This piece pushes a thin metal disc onto a valve seat to shut off gas. It sits on the foot of a sprung tube that moves up and down by 0.04 mm.

Heights from the seat, valve shut:
- Seat: flat ring, 4 mm inside, 5 mm outside.
- Disc: 0.25 mm thick, clamped at 19.2 mm diameter, 0.12 mm higher than the seat. It must slope up to its rim without touching an edge.
- Tube foot: end face at 1.35 mm, 12.5 mm across, with a socket 6 mm in diameter and 3.2 mm deep.
- Surrounding ring: 14.5 mm bore.
- Closing force: 180 N, repeated for the life of the valve.

It must never loosen or tilt in the tube. The gas stays under the disc. 1,500 a year.

The push should land on the middle of the seat ring, so the flat face is 4.5 mm across, halfway between 4 and 5. Only the strip from 4 to 4.5 mm lies over the seat. If that alone carries the 180 N, it bears 180 / 3.34 = 54 MPa, which plain 304 carries easily.

Outside the flat, the underside rises 0.2 mm by the 10 mm diameter. The disc rises only 0.12 mm over its much longer way to the rim, so it leaves the face without meeting the outer edge.

To stay tight and square, the presser has a 6.03 mm stub for the 6 mm socket, a 0.03 mm press fit, and a shoulder that seats on the tube's end. The stub is 2.6 mm long and stops 0.6 mm short of the socket's floor, so the shoulder always seats first. The head is 1.1 mm thick. It is turned in one piece, and the face is lapped.

CAD program (build123d, mm):

```python
"""Presser, stub upward. z = 0 is its flat face, 0.25 mm above the seat when the valve is shut."""

from build123d import *

EDGE = 0.2
PRESSER_D = 10
PRESSER_FACE = 4.5
PRESSER_T = 1.1
SOCKET_D = 6
STUB_D, STUB_L = SOCKET_D + 0.03, 2.6
STANDING = (Align.CENTER, Align.CENTER, Align.MIN)


def rod(d, z0, z1, mode=Mode.ADD):
    with Locations((0, 0, z0)):
        Cylinder(d / 2, z1 - z0, align=STANDING, mode=mode)


def section(*points):
    with BuildSketch(Plane.XZ) as half:
        Polygon(*points, align=None)
    return half.sketch


def rims(piece, d, *heights):
    circles = piece.edges().filter_by(GeomType.CIRCLE)
    return [e for e in circles for z in heights if abs(e.radius - d / 2) + abs(e.arc_center.Z - z) < 1e-4]


with BuildPart() as presser:
    revolve(section((0, 0), (PRESSER_FACE / 2, 0), (PRESSER_D / 2, EDGE), (PRESSER_D / 2, PRESSER_T), (0, PRESSER_T)))
    rod(STUB_D, PRESSER_T, PRESSER_T + STUB_L)
    chamfer(rims(presser, STUB_D, PRESSER_T + STUB_L), EDGE)

result = presser.part
```
